- Keeps dirt and water out of the open end of a motorcycle's brake cylinder.
- Datum: the cylinder's mouth; y runs inward.
- Cylinder: a 19 mm recess with a groove 20 mm across and 0.8 mm wide at y 15.5. A circlip's face closes the room at y 18.
- Piston: a 9 mm stem on the same axis, with a groove 7.5 mm across from y 5 to 7 at rest. It moves 11 mm inward.
- A lever pushes the stem's end and reaches y 3.5 at full stroke; it must never touch the boot.
- Must go in by hand, without tools or extra fasteners.
- Road salt, silicone grease from the lever and traces of DOT 4 fluid, −40 to 80 °C.
- 20,000 a year.

One end stays in the cylinder while the other travels 11 mm, in a ring only 5 mm wide. Bellows have little room there, so I use a single rolling fold with a 0.8 mm wall. As the neck goes in, the fold follows at half its pace and lays the wall along the stem.

At rest the fold's outermost point is at y 4.0. The lever reaches only y 3.5, and by then the fold has rolled about 5.5 mm further in.

The bead is 19.6 mm across for the 19 mm recess, and its 20 mm rib snaps into the groove. Its inner end is chamfered for entry and lies against the circlip. The neck's hole is 6.9 mm, so it grips the 7.5 mm groove.

EPDM bears weather, brake fluid and silicone grease. Mineral grease swells it, so none may be used on the lever. The boot is compression moulded over a core that enters from the bead and is parted at the rib; there are no undercuts, so it draws straight off.

The model, in FreeCAD:

```python
"""Dust boot. A thimble with a rolling fold: as the neck goes in, the fold follows at half its pace and lays the wall on the stem.

The program's z is the brief's y: it starts at the cylinder's mouth and runs inward.
"""

import math

import FreeCAD as App
import Part
from FreeCAD import Vector

RECESS = 19
GROOVE = 20
GROOVE_Y = 18
RIB_W, RIB_Y = 0.8, 15.5  # the groove for the boot's rib, too narrow for the circlip
STEM = 9
NECK = 7.5
NECK_Y = 5
NECK_W = 2
BOOT_BEAD, BOOT_WALL, BOOT_GRIP, BOOT_FOOT = 3.5, 0.8, 0.3, 8.7
ROLL, ROLL_R, ROLL_Y = 1.8, STEM / 2 + 2, 5.8  # the boot's fold, beyond the lever's reach: its outer radius and its centre

bead, neck, end = RECESS / 2 + BOOT_GRIP, NECK / 2 - BOOT_GRIP, GROOVE_Y - BOOT_BEAD
foot, rib, back = BOOT_FOOT - BOOT_WALL, GROOVE / 2, NECK_Y + NECK_W
inner = ROLL - BOOT_WALL
root = ROLL_R - math.sqrt(ROLL**2 - (ROLL_Y - NECK_Y) ** 2)  # where the fold meets the neck's front face

outer_fold = Part.Arc(
    Vector(root, 0, NECK_Y),
    Vector(ROLL_R, 0, ROLL_Y - ROLL),
    Vector(ROLL_R + ROLL, 0, ROLL_Y),
).toShape()
wall = Part.makePolygon([
    Vector(ROLL_R + ROLL, 0, ROLL_Y),
    Vector(BOOT_FOOT, 0, end),
    Vector(RECESS / 2, 0, end),
    Vector(rib, 0, RIB_Y),
    Vector(rib, 0, RIB_Y + RIB_W),
    Vector(bead, 0, RIB_Y + RIB_W),
    Vector(bead, 0, GROOVE_Y - 1),
    Vector(RECESS / 2 - 0.5, 0, GROOVE_Y),
    Vector(foot, 0, GROOVE_Y),
    Vector(foot, 0, end),
    Vector(ROLL_R + inner, 0, ROLL_Y),
])
inner_fold = Part.Arc(
    Vector(ROLL_R + inner, 0, ROLL_Y),
    Vector(ROLL_R, 0, ROLL_Y - inner),
    Vector(ROLL_R - inner, 0, ROLL_Y),
).toShape()
collar = Part.makePolygon([
    Vector(ROLL_R - inner, 0, ROLL_Y),
    Vector(ROLL_R - inner, 0, back),
    Vector(neck, 0, back),
    Vector(neck, 0, NECK_Y),
    Vector(root, 0, NECK_Y),
])

profile = Part.Wire([outer_fold] + wall.Edges + [inner_fold] + collar.Edges)
boot = Part.Face(profile).revolve(Vector(0, 0, 0), Vector(0, 0, 1), 360)

result = boot
Part.show(result)
```
